The rod end of a small hydraulic damper needs a closure that guides and seals the rod. The damper sits in a prosthetic knee.

Heights are from the cylinder's mouth, outward positive.
- Cylinder: 22 mm bore; M24 x 1 thread, 9 mm deep at the mouth; seal cone ending near -12 mm; body 28 mm across.
- Rod: 8 mm, stroke 29.7 mm. Its eye comes down to +21.6 mm. The piston rises to -18 mm, and 0.4 mm further under load.
- Bought or made elsewhere: guide bush 14 mm outside x 11.5 mm; rod seal 8 x 14 x 4; wiper 8 x 12 x 3; O-ring of 2 mm cord.
- Take 350 bar as the upper load: 11.5 kN on the ring between rod and bore.
- It must come out with a spanner for new seals.
- Oil inside, dust and water outside; 4,000 a year.

Pressure tries to unscrew nothing but pulls hard along the axis. Over 5 mm of M24 thread, with half the thread's cylinder counted as metal, 11.5 kN gives about 61 MPa of shear. 7075 aluminium carries that at low mass, so the gland is turned from bar and anodised, its threads masked.

It reaches 16.5 mm into the cylinder, 1.5 mm short of the piston. A 14 mm pocket, 16 mm deep, takes the guide bush and the rod seal in line. The O-ring groove lies beyond the cylinder's cone, where the 22 mm bore is smooth. Above the seal the hole is 8.2 mm, so the rod stays clear of the gland's own metal; the wiper sits in a 12 mm pocket at the top.

A 27 mm collar seats on the cylinder's mouth. Above it stands a hexagon 19 mm across flats. The top is at 19.5 mm, which leaves 2.1 mm under the rod's eye.

CAD program (CadQuery, mm):

```python
"""Gland."""

import math
import cadquery as cq

BORE = 22
CAP_THREAD = 24
GLAND_IN = 16.5
GLAND_COLLAR = 14
GLAND_OUT = 19.5
GLAND_FLATS = 19
SEAL_TOP = -0.5
GUIDE_OD = 14
RING_ROOT, RING_GROOVE = 18.8, 2.65  # for O-rings of 2 mm cord in the bore


def groove(r, root, z, width):
    """Four points of a profile that runs toward +z."""
    return [(r, z), (root, z), (root, z + width), (r, z + width)]


SLIDE_R = BORE / 2 - 0.03
GLAND_RING_Z = -14.9
GLAND = [
    (GUIDE_OD / 2, -GLAND_IN),
    (SLIDE_R - 0.5, -GLAND_IN),
    (SLIDE_R, -GLAND_IN + 0.5),
    *groove(SLIDE_R, RING_ROOT / 2, GLAND_RING_Z, RING_GROOVE),
    (SLIDE_R, -8),
    (CAP_THREAD / 2, -7),
    *groove(CAP_THREAD / 2, 11.2, -2, 2)[:3],
    (13.5, 0),
    (13.5, GLAND_COLLAR - 1),
    (12.5, GLAND_COLLAR),
    (10.5, GLAND_COLLAR),
    (10.5, GLAND_OUT - 0.5),
    (10, GLAND_OUT),
    (6, GLAND_OUT),
    (6, GLAND_OUT - 3),
    (4.1, GLAND_OUT - 3),
    (4.1, SEAL_TOP),
    (GUIDE_OD / 2, SEAL_TOP),
]

gland = cq.Workplane("XZ").polyline(GLAND).close().revolve(360, (0, 0, 0), (0, 1, 0))

corner_r = GLAND_FLATS / 2 / math.cos(math.pi / 6)
hexagon = [
    (corner_r * math.cos(k * math.pi / 3), corner_r * math.sin(k * math.pi / 3))
    for k in range(6)
]
flats = (
    cq.Workplane("XY", origin=(0, 0, GLAND_COLLAR))
    .circle(12)
    .polyline(hexagon)
    .close()
    .extrude(10)
)

result = gland.cut(flats)
```
